- Job: close the rear end of a pneumatic cylinder for good, airtight.
- Seat: a 33 mm counterbore in the end of an aluminium tube. Datum is its shoulder, where the 32 mm bore begins. The tube ends 4 mm behind the datum.
- The wall outside the seat is only 2.8 mm thick in places, so it has no room for screws. The tube's end may be machined or reshaped to hold this part.
- Nothing may stand out behind the tube.
- In front, a soft bumper ring on the piston, 17 to 22 mm in diameter, strikes the plate at every return stroke.
- Loads: 10 bar over the full seat, 855 N outwards; or, at the end of a return stroke, about 920 N from the bumper.
- Compressed air, indoor use.
- 6,000 a year.

The plate must hold up to 920 N and seal within 4 mm of length. With no room for screws, the tube's edge is staked over it. The plate is therefore 3.4 mm thick, which leaves 0.6 mm of tube behind it. A 0.5 mm chamfer on the back edge gives the driven metal a slope to grip. That ring bears on about 48 mm², or 19 MPa.

As a disc supported at its edge, the plate sees about 1.24 x 1 x 16.25² / 3.4² = 28 MPa from the air and 0.42 x 920 / 3.4² = 33 MPa from the bumper, both low for 6061-T6.

It seals on its rim. A groove 1.4 mm wide with a 31.4 mm root takes an O-ring of 1 mm cord. The room to the seat is 0.8 mm, so the cord is squeezed by 20%. The rim is 32.94 mm, an easy slide into the seat, with a small front chamfer to lead it in.

It is turned from bar, rim and groove in one chucking so that they run true, then anodised.

The model, in CadQuery:

```python
"""Head plate."""

import cadquery as cq

EDGE = 0.3  # lead-in and edge break
PLATE_SEAT_D = 33
PLATE_T, PLATE_PLAY, PLATE_CHAMFER = 3.4, 0.06, 0.5
PLATE_ROOT = 31.4
PLATE_GROOVE_AT = 1.5
PLATE_GROOVE_W = 1.4


def half_section(points, plane="XZ"):
    """A half section through (diameter, height) points, to revolve."""
    return cq.Workplane(plane).polyline([(d / 2, z) for d, z in points]).close()


def band(d0, d1, z0, z1, plane="XZ"):
    """The section of a ring or a groove."""
    return half_section([(d0, z0), (d1, z0), (d1, z1), (d0, z1)], plane)


PLATE_D = PLATE_SEAT_D - PLATE_PLAY
PLATE_FRONT = [(PLATE_D - EDGE, 0), (PLATE_D, -EDGE)]
PLATE_BACK = [(PLATE_D - 2 * PLATE_CHAMFER, -PLATE_T), (PLATE_D, PLATE_CHAMFER - PLATE_T)]
PLATE_GROOVE = (PLATE_GROOVE_W / 2 - PLATE_GROOVE_AT, -PLATE_GROOVE_W / 2 - PLATE_GROOVE_AT)

plate = half_section([(0, 0), *PLATE_FRONT, *reversed(PLATE_BACK), (0, -PLATE_T)]).revolve(
    360, (0, 0), (0, 1)
)
groove = band(PLATE_ROOT, PLATE_SEAT_D, *PLATE_GROOVE).revolve(360, (0, 0), (0, 1))

result = plate.cut(groove)
```
